- Left half of a walking toy's gearbox case; 200,000 a year.
- Datum: crank axis, case's middle plane. X back, Y up, Z left; mm.
- Right half meets it at Z 0. Its two 1.7 thread-forming screws reach Z 3.3 at (-7.8, -0.9) and (7, 13.9). Round each it has a socket 0.6 deep, 3.4 across at its mouth and 3.2 at its floor, for a spigot.
- Crank journal: 7.4 across, Z 8.6 to 10.4.
- Gear pins, 1.0 across, located by the right half: (-5.9, 13.0) to Z 9.4; (0, 12) to 8.55; (3.1, 6.3) to 6.45. Gears end at Z 7.8, 6.2, 4.6.
- Motor: 6 across at (-6.4, 7.7), face at Z 4.8; must not creep out.
- Leg: slides 2.2 each way along X from Z 10.7. Under Y -6.2 it reaches in to Z 5.3, under Y -7.2 to 5.0, and its foot further: the toe, rounded 4.3 under Y -7.5, to 3.0, the instep, rounded 2.6 under Y -14.6, to 1.3, and the sole, under Y -17.7, to 1.2. It hangs by a level slot 3.0 high at Y 9.6. Its 8 x 1.55 key stands at Z 7.4 up to Y -4.6. Push: 11 N at mid-stroke.
- Torso grooves, 1.2 high, at Y 9.3, X -12 and 10.3.
- No seam visible from the front.

A seam down the middle would show, so this half carries all of the visible front, a 1.3 mm plate that runs on across the other half and thins there to 1.0. The rest is a 1.0 mm ABS shell, moulded with its parting on the middle plane. The side wall's inside corners have a 0.5 mm radius.

The journal runs in a 7.5 mm bore, 1.8 long, in a thickened boss. Three posts stop 0.1 mm short of the gears and set their end play. The pins' seats are 1.08 mm wide: the right half locates the pins, and tight seats here would fight it. Another post ends 0.05 mm before the motor's face.

Outside, a 2.8 mm peg takes the leg's slot. The floor is slotted 12.9 mm long for the key, which is its 8 plus both strokes and a little room; a side core forms it. Beads on front and back lie in the torso's grooves, so the case needs no screws there.

The model, in CadQuery:

```python
"""Left hip."""

import math
import cadquery as cq

DRAFT = 0.6
SLOPE = math.tan(math.radians(DRAFT))
SHUT_OFF = 3  # the lean of edges along which a mould's halves shut on each other
WALL = 1.2  # the torso's floor, and ribs in here
THIN = 1.0  # inner walls and small pieces
PLAY = 0.1  # round what only lies in its seat
RUNNING = 0.2  # on a diameter
LEAD_IN = 0.2
SCREW_L = 5
PILOT_D = 1.35
BOSS_D = 3.5
SPIGOT = 0.6
SHOULDER_HEIGHT = 56
TORSO_BOTTOM = -27.5
BOSS_PILOT_DEPTH = 9
CRANK_HEIGHT = 21
HIP_HALF, HIP_FRONT, HIP_BREAK = 10.5, -11.9, -5.5
HIP_BACK, HIP_TOP_FRONT, HIP_TOP_BACK, HIP_FRONT_R, HIP_BACK_R = 10.2, 19.2, 17, 5.7, 3.2
KEEL_FRONT, KEEL_START, KEEL_BOTTOM, KEEL_R = -10.6, -6.6, -18.5, 1.2
KEEL_BACK, PLATE_T, BLADE_TOP, HIP_FLOOR = 8, 1.4, -14.5, -6.2
HIP_INSIDE_R = THIN / 2
KEEL_FLANK = [(-20, 0.6), (-16.5, 0.7), (-9, 3.2), (HIP_FLOOR - 0.1, 5), (HIP_FLOOR, 11.5)]  # (Y, Z): it fills the gap between the feet
BEAD_L, BEAD_H, BEAD_OUT = 6, 1.2, 1.1  # holds the case in the torso
BEAD_Y = SHOULDER_HEIGHT + TORSO_BOTTOM + WALL + BEAD_H / 2 - CRANK_HEIGHT
HIP_SCREWS = [(-7.8, -0.9), (7, 13.9)]
POST_D = 3.1
MOTOR_D = 6
MOTOR_FACE = 4.8
MODULE = 0.3
PINIONS, WHEELS = (9, 10, 9, 10), (27, 30, 34, 37)  # stage by stage, from the motor
WHEEL_W, WHEEL_Z = (1.2, 1.2, 1.2, 2.2), (6.6, 5, 3.4, 0.8)
OVERHANG = 0.3
END_PLAY = 0.1
THRUST_L = 0.2
SHAFT_SEAT = 1.08
SHAFT_L = 8
SECOND_RISE = 12
FIRST_GEAR_ANGLE, MOTOR_ANGLE = 170, 265  # from the second gear and from the first
THROW = 2.2
JOURNAL_D = 7.4
JOURNAL_PLAY = 0.1
LAND = 1.8
GUIDE_D, GUIDE_Y, GUIDE_END = 2.8, 9.6, 12  # a peg of the hip case, on which the leg hangs
RUNNER_IN = 5.3
SLOT_SPARE = 0.25  # room at the ends of the slots
KEY_X, KEY_T, KEY_L, FLOOR_T = 7.4, 1.55, 8, 1.6  # the foot's key runs in the hip case's floor and keeps the leg on
UP = (0, 0, 1)
DOWN = (0, 0, -1)


def polar(length, angle, start=(0, 0)):
    return start[0] + length * math.cos(math.radians(angle)), start[1] + length * math.sin(math.radians(angle))


CENTRES = [MODULE * (pinion + wheel) / 2 for pinion, wheel in zip(PINIONS, WHEELS)]
SECOND_AT = (0, SECOND_RISE)
THIRD_RISE = (CENTRES[3] ** 2 - CENTRES[2] ** 2 + SECOND_RISE ** 2) / (2 * SECOND_RISE)
THIRD_AT = (math.sqrt(CENTRES[3] ** 2 - THIRD_RISE ** 2), THIRD_RISE)
FIRST_AT = polar(CENTRES[1], FIRST_GEAR_ANGLE, SECOND_AT)
MOTOR_AT = polar(CENTRES[0], MOTOR_ANGLE, FIRST_AT)
AXES = [MOTOR_AT, FIRST_AT, SECOND_AT, THIRD_AT, (0, 0)]
GEAR_SPANS = [(WHEEL_Z[k + 1] - OVERHANG - THRUST_L, WHEEL_Z[k] + WHEEL_W[k]) for k in range(3)]
SHAFT_STARTS = [min(sum(span) / 2 + SHAFT_L / 2, HIP_HALF - THIN - END_PLAY) - SHAFT_L for span in GEAR_SPANS]


def pegs(roots, way, d, length, draft=DRAFT):
    """Round posts or holes, d across at their far end and wider by the draft at their roots."""
    way = cq.Vector(*way)
    root_r = d / 2 + length * math.tan(math.radians(draft))
    if draft:
        solids = [cq.Solid.makeCone(root_r, d / 2, length, cq.Vector(*root), way) for root in roots]
    else:
        solids = [cq.Solid.makeCylinder(d / 2, length, cq.Vector(*root), way) for root in roots]
    return cq.Workplane().newObject(solids)


def holes(body, mouths, way, d, depth):
    """Straight holes with a lead-in."""
    return body.cut(pegs(mouths, way, d, depth, 0)).cut(pegs(mouths, way, d, LEAD_IN, 40))


def pilots(body, mouths, way, depth):
    """Drafted holes for the screws, with a lead-in. They have the pilot's size halfway along the thread."""
    body = body.cut(pegs(mouths, way, PILOT_D - (2 * depth - SCREW_L) * SLOPE, depth))
    return body.cut(pegs(mouths, way, PILOT_D, LEAD_IN, 40))


def blocks(roots, way, w, h, length, draft=DRAFT):
    """Square ribs or pockets, w along X and h across at their far end, and wider by the draft at their roots."""
    more = 2 * length * math.tan(math.radians(draft))
    return cq.Workplane().newObject([
        cq.Workplane(cq.Plane(root, (1, 0, 0), way)).rect(w + more, h + more).extrude(length, taper=draft).val()
        for root in roots
    ])


def inset_polygon(corners, inset):
    """A closed outline, moved inwards with its corners kept sharp."""
    wire = cq.Wire.makePolygon([cq.Vector(*corner) for corner in corners], close=True)
    return wire.offset2D(-inset, "intersection")[0] if inset else wire


def nearest(x, y):
    return cq.selectors.NearestToPointSelector((x, y, 0))


def hip_body(inset=0):
    """One solid half of the hip block with its keel."""
    outline = (
        cq.Sketch()
        .face(inset_polygon(
            [(HIP_FRONT, HIP_BREAK), (KEEL_FRONT, KEEL_START), (KEEL_FRONT + 0.2, KEEL_BOTTOM), (KEEL_BACK, KEEL_BOTTOM),
             (HIP_BACK, HIP_BREAK), (HIP_BACK, HIP_TOP_BACK), (HIP_FRONT, HIP_TOP_FRONT)], inset))
        .vertices(nearest(HIP_FRONT, HIP_TOP_FRONT)).fillet(HIP_FRONT_R - inset).reset()
        .vertices(nearest(HIP_BACK, HIP_TOP_BACK)).fillet(HIP_BACK_R - inset).reset()
        .vertices("<Y").fillet(KEEL_R).reset()
    )
    far = 2 * HIP_TOP_FRONT
    flank = [(KEEL_FLANK[0][0], -3), *KEEL_FLANK, (KEEL_FLANK[-1][0], far), (far, far), (far, -3)]
    side = (
        cq.Workplane("YZ")
        .add(inset_polygon([(0, y, z) for y, z in flank], inset))
        .toPending()
        .extrude(far, both=True)
    )
    return cq.Workplane().placeSketch(outline).extrude(HIP_HALF - inset, taper=DRAFT).intersect(side)


def front_plate_room():
    """The hip's front, up to the beads, and the keel's thin blade belong to the left half. This is their place, from the left side to the right.
    The edges that it leaves across the right half lean by the shut-off's angle."""
    far = 4 * HIP_TOP_FRONT
    corners = [(KEEL_FRONT + PLATE_T, BLADE_TOP), (-far / 2, BEAD_Y - BEAD_H / 2 - PLAY / 2), (HIP_FRONT + PLATE_T, HIP_BREAK + PLATE_T)]
    behind_keel, above, behind_plate = [(x + far / 2, y + far / 2, -HIP_HALF) for x, y in corners]
    middle = far + 2 * HIP_HALF * SLOPE
    return (
        cq.Workplane()
        .box(far - 2, far - 2, 2 * HIP_HALF)
        .cut(blocks([behind_keel, above, behind_plate], UP, far, far, 2 * HIP_HALF))
        .cut(blocks([behind_keel, above], UP, middle, middle, HIP_HALF, SHUT_OFF))
    )


def hip_skin():
    return hip_body().faces(">Z").edges().fillet(0.4)


def key_slot(depth):
    """The slot through the hip case's floor in which a foot's key runs."""
    return (
        cq.Workplane("XZ")
        .workplane(offset=-HIP_FLOOR - FLOOR_T - PLAY)
        .center(0, KEY_X)
        .rect(KEY_L + 2 * (THROW + SLOT_SPARE), KEY_T + RUNNING)
        .extrude(depth)
        .edges("|Y").fillet(LEAD_IN)
    )


def hip_half(hollow, post_ends):
    """What both halves share: wall, guide peg, beads, the crank's bearing, the key's slot, and posts that space the gears."""
    lining = HIP_HALF - THIN
    half = (
        hip_skin()
        .union(pegs([(0, GUIDE_Y, HIP_HALF)], UP, GUIDE_D, GUIDE_END - HIP_HALF, 0))
        .faces(">Z").edges().chamfer(LEAD_IN)
        .union(blocks([(HIP_FRONT, BEAD_Y, 0), (HIP_BACK, BEAD_Y, 0)], UP, 2 * BEAD_OUT, BEAD_H - 0.15, BEAD_L))
        .cut(hollow)
        .faces("|Z").faces(">Z[-3]").edges().fillet(HIP_INSIDE_R)  # round the side wall's inner face
        .union(blocks([(0, HIP_FLOOR + FLOOR_T - WALL / 2, lining)], DOWN, KEY_L + 2 * (THROW + SLOT_SPARE + THIN), WALL - PLAY, lining - RUNNER_IN))
        .cut(key_slot(2 * FLOOR_T))
        .union(pegs([(0, 0, lining)], DOWN, JOURNAL_D + 2 * THIN, LAND - THIN))
    )
    for at, end in zip(AXES[1:], post_ends):
        half = half.union(pegs([(*at, lining)], DOWN, POST_D, lining - end))
    return holes(half, [(0, 0, HIP_HALF - LAND)], UP, JOURNAL_D + JOURNAL_PLAY, LAND)


lining, ends = HIP_HALF - THIN, [span[1] + END_PLAY for span in GEAR_SPANS]
half = hip_half(hip_body(THIN).cut(front_plate_room()), ends)

# the front plate runs on across the right half
half = half.union(hip_skin().mirror("XY").intersect(front_plate_room()))

# screw bosses, tied to the walls
within_walls = hip_body(THIN / 2)
for x, y in HIP_SCREWS:
    boss = (
        pegs([(x, y, lining)], DOWN, BOSS_D, lining)
        .union(blocks([(x + math.copysign(BOSS_D / 2, x), y, lining)], DOWN, BOSS_D, WALL, lining))
        .intersect(within_walls)
    )
    half = half.union(boss)
half = half.union(pegs([(*at, 0) for at in HIP_SCREWS], DOWN, BOSS_D - 2 * LEAD_IN, SPIGOT, 10))
half = pilots(half, [(*at, -SPIGOT) for at in HIP_SCREWS], UP, BOSS_PILOT_DEPTH)

for k, start in enumerate(SHAFT_STARTS):
    half = holes(half, [(*AXES[k + 1], ends[k])], UP, SHAFT_SEAT, start + SHAFT_L + END_PLAY - ends[k])
half = half.union(pegs([(*polar(MOTOR_D / 2, 270, MOTOR_AT), lining)], DOWN, 2 * THIN, lining - MOTOR_FACE - END_PLAY / 2))  # stops the motor

result = half
```
